A small locator is needed under each suspension spring of a tracked robot. There are ten in a robot, so 200 a year.

The spring stands on the flat top of a painted 3 mm aluminium arm, which can have a reamed 8 mm hole on the spring's axis. Two springs are in use, with inside diameters of 19 and 19.6 mm; one locator must suit both. Both are 35 mm long as the robot stands. A conical rubber buffer, 20 mm long with an 8 mm tip, hangs inside the spring from above. At full travel it strikes the locator with up to 800 N. By then the arm's swing has tilted the locator and carried it 6 to 7 mm off the buffer's axis.

The arm swings as much as 13°, so the spring leans and rubs. Mud and water get in. The part should stay put while the arm is handled without its spring.

This part centres a moving steel spring next to painted aluminium, and it is also the anvil for the buffer. Acetal does both without scratching the paint or the spring. The buffer's 8 mm tip has 50 mm², but it lands tilted and partly past the head's edge. If only half of it bears, 800 N over 25 mm² gives 32 MPa, about half of acetal's yield stress of some 65 MPa.

It is a plain button turned and parted from rod. The 18 mm head leaves 0.5 mm all round in the smaller spring and 0.8 in the larger, enough for the lean. It is 4 mm high, which leaves 35 − 20 − 4 = 11 mm before the buffer lands. The edge is chamfered so that the spring drops over it.

The 8.08 mm peg is a press fit in the 8 mm hole and holds without glue or a screw. It is 6 mm long and passes right through the sheet. The blow goes through the head's flat underside into the arm, so the peg only locates.

The part in OpenSCAD (millimetres):

```openscad
// Spring seat.

$fn = 96;

seat_d = 18;
seat_h = 4;
seat_peg = 8;

peg_h = 6;
chamfer = 0.5;

module spring_seat() {
    peg = seat_peg / 2 + 0.04;
    rotate_extrude()
        polygon([
            [0, -peg_h],
            [peg - chamfer, -peg_h],
            [peg, -peg_h + chamfer],
            [peg, 0],
            [seat_d / 2, 0],
            [seat_d / 2, seat_h - chamfer],
            [seat_d / 2 - chamfer, seat_h],
            [0, seat_h]
        ]);
}

spring_seat();
```
